An optical bench slides lengthwise into a PVC pressure tube and plugs itself in at the far end, out of sight. This part sits on the bench's tail, leads it in and carries the plug. Datum: the tube's axis.

- Raw tube bore: anywhere from 223.4 to 229, not machined. The tail rests on it while sliding, with about 30 N. The tube's mouth is bored to 231, 9 deep.
- Bench end: 182 wide and 10 thick, with M4 threads 55 below the axis at x ±76.
- Front plate: closes the tube and alone carries the bench, by its other end. Its screws catch in the tube 12 before home; the plug meets its socket 6.5 before home.
- Plug: on the far face, 20 below the axis, M3 screws at x ±32. Its 44 x 10 tongue passes through to the bench.
- Two guide pins on a rubber-mounted plate, 6 in diameter with 0.6 chamfers, at x ±75, 20 below the axis. They must find their holes from the lowest position of the tail.
- Once home, the part mustn't touch the tube.
- Dry inside. Two a year.

The tail drags along raw PVC, so the disc is acetal, which slides on it without scoring. It is milled from 10 mm sheet.

At 217 across it clears the smallest bore by 3.2 all round. In the largest bore it can lie 6 low, and the pins have to catch it there. Each pin hole is 6.3 and opens into a 90° cone, 19.3 wide at the mouth. The pin's chamfered tip has a radius of 2.4, so the cone finds it from 9.65 - 2.4 = 7.2 off. The pins can't lift the tail, though: about 3 N at their tips bends the rubber mounts far enough to let them drop 6, and the tail rests with 30 N. Nor can the front plate's screws alone, since they only pull: with the tail 6 low, 430 behind the plate, the plate's upper edge meets the tube 140 × 6 / 430 = 2 before home, and only then do they level it. So they are started all round, to the same depth, and before the plug reaches its socket one person pulls the upper part of the plate outward against their heads, which lifts the tail. At 250 above the lowest screw this takes 30 × 430 / 250 = 52 N. The plate is held so while another person turns the screws in evenly; otherwise the tongue comes in too low and jams.

A 1 mm chamfer on the leading rim rides over small steps in the bore. Where the bored mouth ends, the step can be (231 - 223.4) / 2 = 3.8 high, too much for the chamfer, so the tail is lifted over it by hand. A 46 × 12 slot passes the plug's tongue with 1 mm all round, between two tapped holes for its screws.

Three round windows, two of 70 and one of 30, take about 0.12 kg off the tip of the bench.

The part in build123d (millimetres):

```python
"""Bulkhead. The origin lies on the tube's axis, in the face against the bench; z points to the far end and y up, so MATE_Z is measured along y."""

from build123d import *

CLEAR = {2: 2.4, 3: 3.4, 4: 4.5, 5: 5.5, 6: 6.6}  # clearance holes by thread
MATE_Z = -20
MATE_SCREW_X = 32
MATE_TONGUE = (44, 10)
GUIDE_X = 75
GUIDE_D = 6
GUIDE_LEAD = 6.5
BEAM_H = 50
BENCH_T = 10
BULKHEAD_D, BULKHEAD_T, BULKHEAD_SCREW_X, LEAD_IN = 217, 10, 76, 1  # it stays clear of the pipe's raw bore, 223.4 at its smallest
BULKHEAD_WINDOWS = [(x, 45, 70) for x in (-45, 45)] + [(0, -86, 30)]  # x, y, diameter
UP, DOWN, AFT, AHEAD, PORT, STARBOARD = (Vector(v) for v in ((0, 0, 1), (0, 0, -1), (0, 1, 0), (0, -1, 0), (1, 0, 0), (-1, 0, 0)))
UNDER = (Align.CENTER, Align.CENTER, Align.MAX)


def spot(at, z=UP, x=None):
    """A place whose z points the given way."""
    return Location(Plane(origin=at, x_dir=x, z_dir=z))


def facing(points, z, way=UP):
    """Places at height z over the points."""
    return [spot((x, y, z), way, PORT) for x, y in points]


def holes(places, d, depth):
    """Holes that go in against each place's z."""
    with Locations(*places):
        Cylinder(d / 2, depth, align=UNDER, mode=Mode.SUBTRACT)


with BuildPart() as part:
    with BuildSketch():
        Circle(BULKHEAD_D / 2)
        for x, y, d in BULKHEAD_WINDOWS:
            with Locations((x, y)):
                Circle(d / 2, mode=Mode.SUBTRACT)
        with Locations((0, MATE_Z)):
            SlotOverall(MATE_TONGUE[0] + 2, MATE_TONGUE[1] + 2, mode=Mode.SUBTRACT)
    extrude(amount=BULKHEAD_T)
    chamfer(part.faces().sort_by(Axis.Z)[-1].outer_wire().edges(), LEAD_IN)
    for x, y, d in ((BULKHEAD_SCREW_X, -BEAM_H - BENCH_T / 2, CLEAR[4]), (MATE_SCREW_X, MATE_Z, 3)):
        holes(facing([(-x, y), (x, y)], BULKHEAD_T), d, BULKHEAD_T)
    with Locations(*facing([(-GUIDE_X, MATE_Z), (GUIDE_X, MATE_Z)], BULKHEAD_T)):
        CounterSinkHole((GUIDE_D + 0.3) / 2, (GUIDE_D + 0.3) / 2 + GUIDE_LEAD, BULKHEAD_T, 90)

result = part.part
```
